A small camera looks astern through this window, in an underwater vehicle that dives to 305 m, where the water presses with 3.1 MPa. Taking the centre of the flat metal seat as datum, the seat has a Ø86 opening and an O-ring groove from Ø94 to Ø98.8, and a clamp ring holds the window's edge in a recess of Ø108.6, 5 mm deep, with a Ø98 opening beyond it. The camera pivots 18 mm inside the seat's face and 9 mm below the axis, its Ø14 lens reaches 35 mm from that pivot and turns 45° each way, and 40 windows are needed a year.

A flat window would have to be thick and would narrow the view at 45°, so I take a hemisphere, which carries the pressure in plain compression. It is turned inside and out from a cast acrylic block, then polished clear and annealed. Sheet doubles its area on the way to a hemisphere, so a formed crown would be less than half as thick as the sheet, and the wall uneven.

The outside radius is 48 mm, 1 mm inside the clamp's opening, and the wall is 5 mm: 3.1 × 48 / 10 = 15 MPa, far below what acrylic stands in compression. The inside radius of 43 mm matches the seat's opening. The O-ring groove runs under the outer 1 mm of the wall, so the edge stands on the metal inside the groove, from Ø86.6 to Ø94: 3.1 × 47² / (47² − 43.3²) = 20.5 MPa, still well below what acrylic stands.

The flange is Ø108 and 5 mm thick. It covers the O-ring groove and fills the clamp's recess. A short straight part of that height lifts the sphere's centre 5 mm off the seat. At full downward tilt the lens keeps about 4 mm from the wall; with full pan as well, it clears the seat's opening by just over 1 mm.

The model, in FreeCAD:

```python
"""Rear dome."""

import math
import FreeCAD as App
import Part
from FreeCAD import Vector

REAR_DOME_R = 48
REAR_DOME_WALL = 5
REAR_FLANGE_R = 54


def quarter_arc(r):
    """Arc in the XZ plane from (r, 0) to the crown."""
    middle = r * math.sqrt(0.5)
    return Part.Arc(Vector(r, 0, 0), Vector(middle, 0, middle), Vector(0, 0, r)).toShape()


def dome_profiles(r, wall, flange_r):
    """Outside and inside, from the seat to the crown; the sphere's centre is at z = 0."""
    outside = Part.makePolygon([Vector(flange_r, 0, -wall), Vector(flange_r, 0, 0), Vector(r, 0, 0)]).Edges
    inside = [Part.makeLine(Vector(r - wall + 0.3, 0, -wall), Vector(r - wall, 0, 0))]
    return outside + [quarter_arc(r)], inside + [quarter_arc(r - wall)]


def dome(r, wall, flange_r):
    outside, inside = dome_profiles(r, wall, flange_r)
    crown = Part.makeLine(Vector(0, 0, r), Vector(0, 0, r - wall))
    seat = Part.makeLine(Vector(r - wall + 0.3, 0, -wall), Vector(flange_r, 0, -wall))
    profile = Part.Face(Part.Wire(outside + [crown] + inside[::-1] + [seat]))
    return profile.revolve(Vector(0, 0, 0), Vector(0, 0, 1), 360)


result = dome(REAR_DOME_R, REAR_DOME_WALL, REAR_FLANGE_R)
Part.show(result)
```
